Twelve wound teeth form the stator ring of a 10-pole servo motor, and this is the sheet they are stacked from. Measured from the motor's axis, the closed ring is 36 mm across and shrunk into an aluminium housing; the rotor inside is 23.1 mm across and needs 0.3 mm of air all round. Each tooth covers 30° and is 25 mm long. It is wound on its own, before the ring is closed, with 76 turns of 0.224 mm wire, which need 5.6 mm² on each side besides a 0.125 mm liner. An insulating cap at each end has a 0.9 mm peg, 16.9 mm from the axis. The field alternates at 250 Hz at rated speed and 417 Hz at top speed. Cogging must be low. We need 12 million sheets a year, 50 to a tooth.

At 250 to 417 Hz a solid tooth would overheat from eddy currents, so it is built from 0.5 mm sheets of M400-50A. Twelve million a year is press work: one tooth a stroke, from strip already coated with bonding varnish.

The tooth is 3 mm wide between 12.5 and 15.8 mm from the axis, which leaves the coil its area. The bore's radius is 11.85 mm for the 0.3 mm gap. The tips stop 0.8 mm short of the slot's centre line, so neighbours leave a 1.6 mm mouth. Behind the tooth the yoke is 2.2 mm deep, thinning to 1.6 mm at its joints.

One side of the yoke has a shallow vee tongue and the other its groove, so the teeth centre each other as the ring closes. A 1 mm hole, 16.9 mm out, pilots the blank, lines up the stack and takes the caps' pegs. It is the same in every tooth, so it does not add to the cogging.

The part in FreeCAD (millimetres):

```python
"""Stator lamination. One tooth with its share of the yoke; the hole stacks the sheets and takes the insulators' pegs."""

import FreeCAD as App
import Part
from FreeCAD import Vector
from math import cos, radians, sin, tan

TEETH = 12
HALF_PITCH = 180 / TEETH
LAMINATION_T = 0.5
STATOR_D, STATOR_BORE = 36, 23.7
TOOTH_W = 3
SLOT_SHOULDER, SLOT_BACK = 12.5, 15.8  # along a tooth, from the axis
SLOT_MOUTH, SLOT_R = 1.6, 0.25
JOINT_VEE, JOINT_R = 0.3, 0.5  # each yoke has a vee tongue on one side and its groove on the other
PEG_CIRCLE = 33.8
PEG_HOLE = 1


def slope(angle):
    return tan(radians(angle))


def polar(r, angle):
    return r * cos(radians(angle)), r * sin(radians(angle))


def outline(corners):
    """A closed outline through (x, y, corner radius)."""
    points = [Vector(x, y, 0) for x, y, r in corners]
    arcs = []
    for i, corner in enumerate(points):
        r = corners[i][2]
        before = (points[i - 1] - corner).normalize()
        after = (points[(i + 1) % len(points)] - corner).normalize()
        half = before.getAngle(after) / 2
        inward = (before + after).normalize()
        arcs.append((corner + before * (r / tan(half)),
                     corner + inward * (r / sin(half) - r),
                     corner + after * (r / tan(half))))
    edges = []
    for i, (start, middle, end) in enumerate(arcs):
        edges.append(Part.LineSegment(arcs[i - 1][2], start).toShape())
        edges.append(Part.Arc(start, middle, end).toShape())
    return Part.Face(Part.Wire(edges))


def beside_slot(radial, gap):
    """A point given from a slot's centre line, in the frame of the tooth on +X."""
    c, s = polar(1, HALF_PITCH)
    return radial * c + gap * s, radial * s - gap * c


def short_of_slot(along, gap):
    """The point at that distance along the tooth which lies gap short of the slot's centre line."""
    return along, along * slope(HALF_PITCH) - gap / cos(radians(HALF_PITCH))


def flipped(corners):
    return [(x, -y, r) for x, y, r in corners]


def tooth_side(outside, tip_gap, yoke_gap, r, vee):
    """One side of a tooth from bore to rim; the bore's and the rim's arcs are the rounded corners on the tooth's centre line."""
    def arc(radius, angle, gap):
        rest = radians(HALF_PITCH - angle)
        return (radius / cos(radians(angle)), 0, radius), (*beside_slot((radius - gap * sin(rest)) / cos(rest), gap), r)

    (bore, tip), (rim, corner) = arc(STATOR_BORE / 2, 9, tip_gap), arc(outside / 2, 13, yoke_gap)
    joint = (*beside_slot((SLOT_BACK / cos(radians(HALF_PITCH)) + outside / 2) / 2, -vee), JOINT_R)
    return [bore, tip, (*short_of_slot(SLOT_SHOULDER, tip_gap), r), (SLOT_SHOULDER, TOOTH_W / 2, r), (SLOT_BACK, TOOTH_W / 2, r),
            (*short_of_slot(SLOT_BACK, yoke_gap), r), joint, corner, rim]


def segment_corners():
    tongue, groove = (tooth_side(STATOR_D, SLOT_MOUTH / 2, 0, SLOT_R, vee) for vee in (JOINT_VEE, -JOINT_VEE))
    return flipped(groove) + tongue[-2:0:-1]


lamination = outline(segment_corners()).extrude(Vector(0, 0, LAMINATION_T))
hole = Part.makeCylinder(PEG_HOLE / 2, LAMINATION_T + 2, Vector(PEG_CIRCLE / 2, 0, -1))
lamination = lamination.cut(hole)

result = lamination
Part.show(result)
```
